Sheet covers 1.9 mm thick screw to a tube frame on a mower, and each screw needs something to go into. One design serves all fourteen places on a machine, so 4,200 a year.

From the tube's axis: the tube is 28.575 mm in diameter. The cover's inner face lies parallel to a plane through the axis, 2.4 mm to its outer side. The screw is an M6 × 12 with a 1.6 mm washer, 35 mm out from the axis. The cover folds away 56 mm out. Once the cover is on, nobody can reach behind it.

Someone kneeling on a cover may put 1,000 N on a single place. Covers come off often for service. Mud and rain get everywhere.

With no access behind, the thread has to be in the piece itself. It is a small flat tab, laser cut from 6.35 mm S235, tapped M6, tumbled and welded edge-on to the tube. At 1 mm pitch the thickness gives six full turns of thread, good for repeated use without a separate nut.

The tab starts at the tube's side, 14.3 mm from the axis, and ends at 48 mm, well inside the cover's fold. It is 30 mm wide. A knee does most harm on the cover's fold, 41.7 mm from the weld: the cover then bears on the tab's end and pulls at the screw. If no other tab helps, 1,000 N there makes 41.7 N m at the weld, which on a section modulus of 202 mm³ is 207 MPa. S235 yields at 235 MPa, so the tab holds.

Its outer face is set 2.4 mm off the axis plane, where the cover lies. The two free corners have a 6 mm radius.

The model, in FreeCAD:

```python
"""Panel tab."""

import FreeCAD as App
import Part
from FreeCAD import Vector

PLATE = 4.76
QUARTER = 6.35
CAGE_D = 28.575
TAB_W, TAB_OUT, TAB_HOLE = 30, 48, 35

top = PLATE / 2
bottom = top - QUARTER

tab = Part.makeBox(TAB_OUT - CAGE_D / 2, TAB_W, QUARTER, Vector(CAGE_D / 2, -TAB_W / 2, bottom))
corners = [
    e for e in tab.Edges
    if abs(e.CenterOfMass.x - TAB_OUT) < 1e-6 and abs(e.CenterOfMass.z - (top + bottom) / 2) < 1e-6
]
tab = tab.makeFillet(6, corners)
tab = tab.cut(Part.makeCylinder(6 / 2, QUARTER, Vector(TAB_HOLE, 0, bottom)))

result = tab
Part.show(result)
```
